Twelve thin lines cross our robot's shoulder joint right over the end of a motor, where its encoder sits. The encoder's plastic cap must not be rubbed, and the cables need a fixed point beside it. Design one piece for both jobs.

Datum: the motor's axis and the flat end face of its brake, Ø120. The encoder stands on that face, Ø76 and 38 mm high. Its socket sticks out below, to 50 mm from the axis, and a Ø7 lead enters it sideways, 44 mm below the axis. The face has four M5 threads, at ±50 mm across and ±16 mm up and down.

The cables come from below as a flat bundle, 34 wide and 20 high, pass over the encoder and are held just above it by a 7.6 mm cable tie. As the joint swings through 174° they flex, with little pull. All this happens in a round hollow of Ø186, closed by a cover 82 mm above the brake's face. 400 a year, lightly greased surroundings.

A hat of bent sheet bridges the encoder and gives the cables a flat top to lie on. It is laser-cut from 2 mm S235, bent four times and zinc-plated.

Inside, the hat is 78 mm wide and 40 mm high: 1 mm clear of the encoder on each side and 2 mm above it. With the 20 mm bundle on its top the stack reaches 62 mm, 20 mm under the cover. The feet reach out to 58 mm on each side and take the four M5 screws in Ø6 holes.

Along the motor's face the hat isn't centred. Below, it ends 40 mm from the axis, so the socket's lead stays free. Above, it runs on to 59 mm, past the encoder, and has two slots of 3 × 9 mm there, 37 mm apart, for the tie. So the tie passes under the sheet without touching the encoder. The farthest corners lie at 83 mm radius, 10 mm inside the hollow.

The flexing cables run over the hat's lower edge, and a square-cut one would chafe them. So its outer side is rounded there to 1 mm, across the top, round both bends and on down to the feet. This is done on the flat blank, before bending and plating.

CAD program (build123d, mm):

```python
"""Encoder guard."""

import math
from build123d import *

CLEAR = {3: 3.4, 4: 4.5, 5: 5.5, 6: 6.6, 8: 9, 10: 11, 12: 13.5, 16: 17.5}  # ISO 273, medium


def grid(half_u, half_v, centre=(0, 0)):
    return [(centre[0] + a * half_u, centre[1] + b * half_v) for a in (-1, 1) for b in (-1, 1)]


SHEET_T = 2


def outline(corners):
    """A face from corners (u, v) or (u, v, radius)."""
    points, ends, edges = [Vector(c[0], c[1]) for c in corners], [], []
    for k, corner in enumerate(corners):
        at, radius = points[k], corner[2] if len(corner) > 2 else 0
        back, on = (points[k - 1] - at).normalized(), (points[(k + 1) % len(points)] - at).normalized()
        half = math.radians(back.get_angle(on)) / 2
        run = radius / math.tan(half)
        ends.append((at + back * run, at + (back + on).normalized() * (radius / math.sin(half) - radius) if radius else None, at + on * run))
    for k, (start, crown, end) in enumerate(ends):
        if crown is not None:
            edges.append(Edge.make_three_point_arc(start, crown, end))
        edges.append(Edge.make_line(end, ends[(k + 1) % len(ends)][0]))
    face = Face(Wire(edges))
    return face if face.normal_at().Z > 0 else -face


def side(y):
    """The plane at y, with x and z as its coordinates; it faces -y."""
    return Plane.XZ.offset(-y)


GUARD_HALF, GUARD_HIGH, GUARD_TOE, GUARD_ENDS = 39, 42, 58, (-40, 59)
GUARD_POINTS, TIE_SLOT, TIE_HALF, TIE_AT = grid(50, 16), (3, 9), 18.5, 51

t = SHEET_T
outside = [(GUARD_TOE, 0, 0), (GUARD_TOE, t, 0), (GUARD_HALF + t, t, t), (GUARD_HALF + t, GUARD_HIGH, 2 * t)]
inside = [(-GUARD_HALF, 0, 2 * t), (-GUARD_HALF, GUARD_HIGH - t, t)]
section = [(hand * x, z, r) for half in (outside, inside) for hand in (1, -1) for x, z, r in half[::hand]]
with BuildPart() as guard:
    extrude(side(GUARD_ENDS[1]) * outline(section), GUARD_ENDS[1] - GUARD_ENDS[0])
    fillet(guard.edges().group_by(Axis.Y)[0].group_by(Axis.Z)[-1], 1)  # the cables flex over this edge; the rounding runs on round the bends to the feet
    with Locations(*GUARD_POINTS):
        Hole(CLEAR[5] / 2 + 0.25)
    with Locations(*[(hand * TIE_HALF, TIE_AT, GUARD_HIGH) for hand in (-1, 1)]):
        Box(*TIE_SLOT, 3 * t, mode=Mode.SUBTRACT)

result = guard.part
```
